At each end of a spray head, the seam between two aluminium blocks and its rubber gasket faces splashes and knocks from tools. Each end needs a guard. Datum: the lower block's underside, at mid-width.

- The end face is flat and 82 wide. The lower block reaches to z = 25, the gasket to 26 and the upper block to 51.
- The upper block's end has two M8 threads, 15 deep, at x = ±25, z = 38. The lower block's end has none.
- Other equipment sits on top from z = 51 and must stay accessible.
- No pressure acts on the guard. It meets hot agent mist and bumps during die changes.
- Two per head, 600 a year.

The end face is flat, so a flat plate covers the seam without any folding. I cut it by laser from 3 mm stainless 304, which resists the agent without paint that knocks would chip.

At the top it is 82 mm wide, the blocks' full width, and stops level with the upper block at z = 51, so whatever stands above stays within reach. It keeps that width down past the gasket to z = 24, where both faces of the joint are covered. Below, it narrows to a 50 mm foot and ends 3 mm under the lower block, so the block's lower edge is guarded in the middle too.

Two 9 mm holes at x = ±25 take M8 bolts into the upper block. The lower block isn't fastened to the plate. The outline is symmetrical, so the same piece fits both ends.

CAD program (CadQuery, mm):

```python
"""Manifold shield, drawn lying flat from the brief's datum: y here is the brief's height z, and z here is the thickness, away from the blocks."""

import cadquery as cq

CLEAR = {3: 3.4, 4: 4.5, 5: 5.5, 6: 6.6, 8: 9, 10: 11, 12: 13.5}  # clearance holes, ISO 273
MAN_W = 82
MAN_T = 25
GASKET_GAP = 0.85
LID_Z, LID_T = MAN_T + GASKET_GAP, 25
ATOM_Z = LID_Z + LID_T
SHIELD_T, SHIELD_KNEE, SHIELD_LOW, SHIELD_FOOT, SHIELD_BOLT_X, SHIELD_BOLT_Z = 3, 24, -3, 50, 25, 38


def make_manifold_shield():
    return (
        cq.Workplane("XY")
        .polyline([
            (-MAN_W / 2, ATOM_Z),
            (-MAN_W / 2, SHIELD_KNEE),
            (-SHIELD_FOOT / 2, SHIELD_LOW),
            (SHIELD_FOOT / 2, SHIELD_LOW),
            (MAN_W / 2, SHIELD_KNEE),
            (MAN_W / 2, ATOM_Z),
        ])
        .close()
        .pushPoints([(-SHIELD_BOLT_X, SHIELD_BOLT_Z), (SHIELD_BOLT_X, SHIELD_BOLT_Z)])
        .circle(CLEAR[8] / 2)
        .extrude(SHIELD_T)
    )


result = make_manifold_shield()
```
